A motor controller on the drone's arm sits in a tray with a screwed lid, and this piece keeps spray and wash water out between them. Take the middle of the tray's rim as datum, z up. Rim and lid are 120 × 61 mm outside with 7 mm corners and 2 mm walls. Four 6 mm stops on the tray, at x ±50, y ±25.5, hold the lid 1.2 mm above the rim. A circuit board of 90 × 54 mm lies inside at rim height. Three motor leads, 5.5 mm across, leave through the end at x 60, at y -12, 0 and 12, z 7.6. Their terminals are fitted after threading. The lid's end has an opening for them, 34.4 mm wide at the lid's lower edge, narrowing upward by 3° a side, and 12.4 mm high above the rim. Each aircraft has four controllers, so 12,000 a year.

One piece has to seal a flat joint and three round leads, so a die-cut sheet won't do. It is moulded in EPDM, which stands water and weather, with a slide that forms the leads' holes.

The flat frame is 1.5 mm thick in a 1.2 mm gap. The tray's stops therefore set the squeeze at 0.3 mm, however hard the screws are tightened. The frame is 3.2 mm wide, which covers the 2 mm walls and leaves 0.3 mm beside the board. Corner pads surround the stops.

At the leads' end the frame rises into a tapered wall, 35.4 mm wide at its foot and 13.4 mm high. It is larger than the lid's opening by 0.5 mm at each side and 1 mm at the top, so the closing lid squeezes it. Its 4.8 mm holes grip the 5.5 mm leads.

The frame's squeeze of 0.3 mm would be too weak here. It would take only 2.4% off the wall's height, against 20% in the frame, and the usual scatter of moulded rubber at these sizes, 0.2 to 0.4 mm, could use it up, as it could the grip of holes only 0.2 mm under the leads' size. The larger wall loses 7.5% of its height between the leads, and 20% of its rubber above and below each lead. At the worst scatter it keeps 0.3 mm of squeeze at each side, 0.6 mm at the top and 0.3 mm of grip on the leads. The frame has only its 0.3 mm to lose, so its thickness is held to 1.5 ± 0.1 mm, a close tolerance for moulded rubber; that keeps at least 0.2 mm of squeeze, or 14%.

The part in FreeCAD (millimetres):

```python
"""Controller gasket. z counts from the arm tube's axis; the tray's rim is at 28.8."""

import math
import FreeCAD as App
import Part
from FreeCAD import Vector

ESC_L = 120
ESC_W = 61
ESC_RIM = 28.8
ESC_SPLIT = 30
ESC_SCREWS = [(x, y) for x in (-50, 50) for y in (-25.5, 25.5)]
ESC_SQUEEZE, ESC_STOP_D, ESC_UPSTAND = 0.3, 6, (35.4, 42.2)  # the gasket rises round the motor's leads: width and top, each 1 over the lid's opening
PHASE_YS = (-12, 0, 12)
PHASE_LEAD_D = 5.5
PHASE_LEAD_Z = 36.4
X = Vector(1, 0, 0)
Z = Vector(0, 0, 1)


def tan(angle):
    return math.tan(math.radians(angle))


def pad(at, length, width, radius, amount):
    """A rounded rectangle centred on a point, extruded upwards."""
    x, y, z = at
    box = Part.makeBox(length, width, amount, Vector(x - length / 2, y - width / 2, z))
    return box.makeFillet(radius, [e for e in box.Edges if e.BoundBox.ZLength > amount / 2])


def lead_upstand(deep, base):
    """The upstand from the base up; it has its full size at the split and narrows by 3 degrees."""
    wide, top = ESC_UPSTAND
    middle = ESC_L / 2 - 1.6
    sections = []
    for z in (base, top):
        inset = (z - ESC_SPLIT) * tan(3)
        dx, dy = deep / 2 - inset, wide / 2 - inset
        corners = [(-dx, -dy), (dx, -dy), (dx, dy), (-dx, dy), (-dx, -dy)]
        sections.append(Part.makePolygon([Vector(middle + x, y, z) for x, y in corners]))
    return Part.makeLoft(sections, True, True)


def make_controller_gasket():
    t = ESC_SPLIT + ESC_SQUEEZE - ESC_RIM  # 1.5, held within 0.1 either way
    gasket = pad((0, 0, ESC_RIM), ESC_L, ESC_W, 7, t)
    gasket = gasket.cut(pad((0, 0, ESC_RIM), ESC_L - 6.4, ESC_W - 6.4, 4, t))
    gasket = gasket.multiFuse([pad((x, y, ESC_RIM), 9, 9, 3, t) for x, y in ESC_SCREWS]).removeSplitter()
    gasket = gasket.cut([Part.makeCylinder(ESC_STOP_D / 2, t, Vector(x, y, ESC_RIM), Z) for x, y in ESC_SCREWS])
    gasket = gasket.fuse(lead_upstand(3.2, ESC_RIM + t)).removeSplitter()
    leads = [Part.makeCylinder((PHASE_LEAD_D - 0.7) / 2, 4, Vector(ESC_L / 2, y, PHASE_LEAD_Z), -X) for y in PHASE_YS]  # tight enough to grip in spite of scatter
    return gasket.cut(leads).removeSplitter()


result = make_controller_gasket()
Part.show(result)
```
